Inside a steel instrument case, a power supply, a fan and a circuit board have to be held without brackets or screws, to save bench time. This part cradles them from below. Two units use it: 3,000 a year.

Datum: x back from two stop tabs on the case floor, y left from the middle, z up from the floor. The rear panel is at x = 118, a third tab at y = 112, the case wall at y = -156.3.

- Supply: 97 x 159 x 30 mm, 480 g, 150 W, centred at (58.5, 24.5), underside at z = 4. Wires leave its left end; cooling air crosses it from front to rear at about y = 50.
- Fan: 60 x 60 x 25 mm, 64 g, from x = 85 to 110, centred at y = -95, underside at z = 4. It blows along x.
- Board: x = 4 to 117.5, y = -152 to 100, underside at z = 66.
- An upper foam part presses on the board; its two 8.3 mm pegs, at (70, -143) and (70, 91), reach 10.4 mm below the board.

Soft pockets replace brackets here, so the part is moulded from foam beads as one block, 117 x 268 x 66 mm. Tabs, case wall and rear panel keep it in place, and the board lies on its upper face.

Supply and fan each drop into a pocket from above. The walls lean 0.6 degrees for the mould, and at its floor each pocket is 0.5 mm a side smaller than what it holds, so the foam grips. Under both, 4 mm of foam remains; around the supply the walls are 8 to 13.5 mm thick, as beads must fill them.

Foam also insulates, and the supply makes heat. A duct 55 mm wide therefore cuts through the front and rear walls across the supply, and one 56 mm wide does so at the fan. The wall at the supply's left end is cut down to 16 mm above the case floor, where the wires leave.

The upper part's peg at y = -143 enters a 7.6 mm hole, 12 mm deep, and holds by its 0.7 mm oversize. The one at y = 91 ends free in the supply's pocket, 21.6 mm above the supply, so its hole in the program cuts nothing.

The model, in OpenSCAD:

```openscad
// Lower foam. The brief's x = 0 is x = 300 here, and its z = 0, the case floor, is z = 16; y is the same.

$fn = 96;

HEIGHT = 140;  // of either unit that uses it
DRAFT = 1;
DEEP_DRAFT = 0.6;
FLOOR = 16;
FOAM_X = [300, 417];
FOAM_Y = [-156, 112];
FOAM_FLOOR = 20;
PEGS = [[370, -143], [370, 91]];
PEG_D = 8;
BOARD_Z = max(HEIGHT - 58, 53);
SUPPLY = [97, 159];
SUPPLY_AT = [358.5, 104];
FAN_AT = [385, -95];
FAN = [60, 25];
eps = 0.01;

top = BOARD_Z;
wide = SUPPLY[0];
long = SUPPLY[1];
deep = top - FOAM_FLOOR;
flare = 2 * deep * tan(DEEP_DRAFT) - 1;  // the pockets grip by 0.5 a side at their floor

function about(middle, size) = [middle - size / 2, middle + size / 2];

// Rounded block that stands on z = 0; its walls lean inward by taper.
module pad(u, v, height, r, taper) {
    hull()
        for (x = [u[0] + r, u[1] - r], y = [v[0] + r, v[1] - r])
            translate([x, y, 0])
                cylinder(h = height, r1 = r, r2 = r - height * tan(taper));
}

// Cutter that goes down from z = 0, where it measures u by v; it narrows by taper.
module pocket(u, v, depth, taper) {
    size = [u[1] - u[0], v[1] - v[0]];
    low = size - 2 * depth * tan(taper) * [1, 1];
    high = size + 2 * eps * tan(taper) * [1, 1];
    translate([(u[0] + u[1]) / 2, (v[0] + v[1]) / 2, -depth])
        linear_extrude(height = depth + eps, scale = [high[0] / low[0], high[1] / low[1]])
            square(low, center = true);
}

module holes(d, depth, at, taper) {
    for (p = at)
        translate([p[0], p[1], -depth])
            cylinder(h = depth + eps, r1 = d / 2 - depth * tan(taper), r2 = d / 2 + eps * tan(taper));
}

difference() {
    translate([0, 0, FLOOR])
        pad(FOAM_X, FOAM_Y, top - FLOOR, 3, DEEP_DRAFT);

    translate([0, 0, top]) {
        pocket(about(SUPPLY_AT[0], wide + flare), about(SUPPLY_AT[1] - long / 2, long + flare), deep, DEEP_DRAFT);
        pocket(about(SUPPLY_AT[0], wide + flare), [90, 130], deep - 12, DEEP_DRAFT);  // way for the wires
        pocket([290, 430], [25, 80], deep - 6, DRAFT);  // air ducts
        pocket([290, 430], about(FAN_AT[1], FAN[0] - 4), deep - 3, DRAFT);
        pocket(about(FAN_AT[0] + FAN[1] / 2, FAN[1] + flare), about(FAN_AT[1], FAN[0] + flare), deep, DEEP_DRAFT);
        holes(PEG_D - 0.4, 12, PEGS, DRAFT);
    }
}
```
